Where a braided wiring loom, about 7.5 mm across, passes through a wall inside a rover's body, this part must close the opening against dust, damp and drifting foam. The wall is 8 mm thick and stands on a flat floor; its opening is an arch 18 mm wide and 19 mm high from the floor, with R5.5 upper corners, and the loom runs through on the arch's centreline, 7.3 mm above the floor. The loom is laid with its plugs already on, before the wall is lowered over it from above, and nothing moves afterwards; 80 are needed a year.

Because the plugs are already on the loom, it cannot be threaded through a closed hole. A 1 mm slit therefore runs from the hole up to the top edge, and the loom is pressed in from above. When the wall comes down, the arch pushes the slit shut.

Soft EPDM stands damp and keeps its spring. The part has one profile through its 8 mm thickness, equal to the wall's, so it is simply cut from sheet.

It is larger than the arch: 20.4 mm wide and 20.5 mm high. Beside the 7 mm hole each wall is 6.7 mm thick when free and 5.25 mm between the arch and the 7.5 mm loom, a squeeze of 22 %. The hole is 0.5 mm smaller than the loom, so it grips the braid. The upper corners have R7, which leads them into the arch's R5.5.

Each lower corner has a bevel 1.5 mm wide and 3 mm high. Square corners would stand 1.2 mm outside the arch on each side, so the wall would trap them and not sit flat on the floor. The bevels make the foot 17.4 mm wide, 0.3 mm inside the arch on each side; the squeezed rubber then spreads into the arch's corners. The seal's sides are wiped with soapy water before the wall comes down, so that it slides over them and doesn't drag the rubber under itself.

The part alone doesn't keep out damp and dust. It grips the outside of the braid, but the gaps between the wires, roughly a quarter of the loom's section, would stay open. So non-setting sealant is worked through the braid and between the wires, over the 8 mm that lie in the seal, before the loom is pressed in. The sealant is a kind without mineral oil, which would swell the EPDM.

CAD program (OpenSCAD, mm):

```openscad
// Loom seal. Shuts the wall's arch round the loom. Drawn free; arch and loom squeeze its walls by 22 %.
// Drawn where it stands in the rover: z is up, the floor's top is at z = 97 and the arch's centreline at y = 68.

$fn = 96;

BELLY_Z = 94;
FLOOR_T = 3;
FLOOR_Z = BELLY_Z + FLOOR_T;
MID_WALL = [18, 26];
DUCT_Y = [59, 77];
DUCT_Z = 116;
LOOM_Z = 104.3;
BEVEL = [1.5, 3];  // width and height; keeps the lower corners from under the wall
LANE_Y = (DUCT_Y[0] + DUCT_Y[1]) / 2;
eps = 0.01;

y0 = DUCT_Y[0] - 1.2;
y1 = DUCT_Y[1] + 1.2;
top = DUCT_Z + 1.5;
corner_r = 7;

// A cross-section (y, z), extruded from x0 to x1.
module lengthwise(x0, x1) {
    translate([x0, 0, 0])
        rotate([90, 0, 90])
            linear_extrude(height = x1 - x0)
                children();
}

module outline() {
    hull() {
        polygon([
            [y0 + BEVEL[0], FLOOR_Z],
            [y1 - BEVEL[0], FLOOR_Z],
            [y1, FLOOR_Z + BEVEL[1]],
            [y0, FLOOR_Z + BEVEL[1]]
        ]);
        for (y = [y0 + corner_r, y1 - corner_r])
            translate([y, top - corner_r])
                circle(r = corner_r);
    }
}

lengthwise(MID_WALL[0], MID_WALL[1])
    difference() {
        outline();
        translate([LANE_Y, LOOM_Z])
            circle(d = 7);  // the loom is filled with non-setting sealant here
        translate([LANE_Y - 0.5, LOOM_Z])
            square([1, top - LOOM_Z + eps]);
    }
```
